A track of rigid links turns round this roller at the low corners of a small robot. Each link is 12 mm wide with hinges 10 mm apart. As the track bends here, its hinge centres run 9.1 mm from the roller's axis. A link's flat back lies 2.5 mm inside the line between its hinges. In the middle of that back stands a drive tooth, 4 mm wide across the track and 2 mm deep, which must pass without touching bottom. The links can stray up to 0.7 mm to either side here, so the tooth's tip is chamfered by 0.8 mm on both sides, to find its way into the roller.

The roller turns on a fixed 3.9 mm aluminium journal, between two nylon faces 12.6 mm apart. The load reaches 200 N when the drive pulls at its limit, always at low speed. There is no lubrication, and some lab dust. Yearly need: 200.

Acetal runs dry on aluminium, and the pressure is low: 200 / (3.9 × 12) = 4.3 MPa. At 200 a year a plain turned part is enough, finished and parted off in one chucking.

The outside diameter follows from the links. With hinges at 9.1 mm radius, the middle of a 10 mm link comes to 7.6 mm, and its back to 5.1 mm. So the roller is 10.2 mm across, and the links' backs lie on it.

A groove in the middle lets the drive teeth through. It is 4.6 mm wide, 0.3 mm more than the tooth on each side, and goes down to 5.8 mm diameter, about 0.2 mm below the tooth's tip. The tooth can still meet the groove's edge: if the links stray by 0.7 mm and the roller by 0.3 mm the other way, they overlap by 0.7 + 0.3 - 0.3 = 0.7 mm. The tooth's 0.8 mm chamfer covers that, and pushes tooth and roller into line. The groove leaves 0.9 mm of wall round the 4 mm bore. The length is 12 mm, like the links, with 0.6 mm of play in the gap, and the edges are chamfered by 0.4 mm.

The part in CadQuery (millimetres):

```python
"""Idler."""

import cadquery as cq

link_width = 12
idler_d = 10.2
idler_groove = (5.8, 4.6)
idler_bore, idler_chamfer = 4, 0.4

# groove for the links' teeth
groove = (
    cq.Workplane("XY")
    .workplane(offset=(link_width - idler_groove[1]) / 2)
    .circle(idler_d / 2)
    .circle(idler_groove[0] / 2)
    .extrude(idler_groove[1])
)

idler = (
    cq.Workplane("XY")
    .circle(idler_d / 2)
    .extrude(link_width)
    .edges("%CIRCLE")
    .chamfer(idler_chamfer)
    .cut(groove)
    .faces(">Z")
    .workplane()
    .hole(idler_bore)
)

result = idler
```
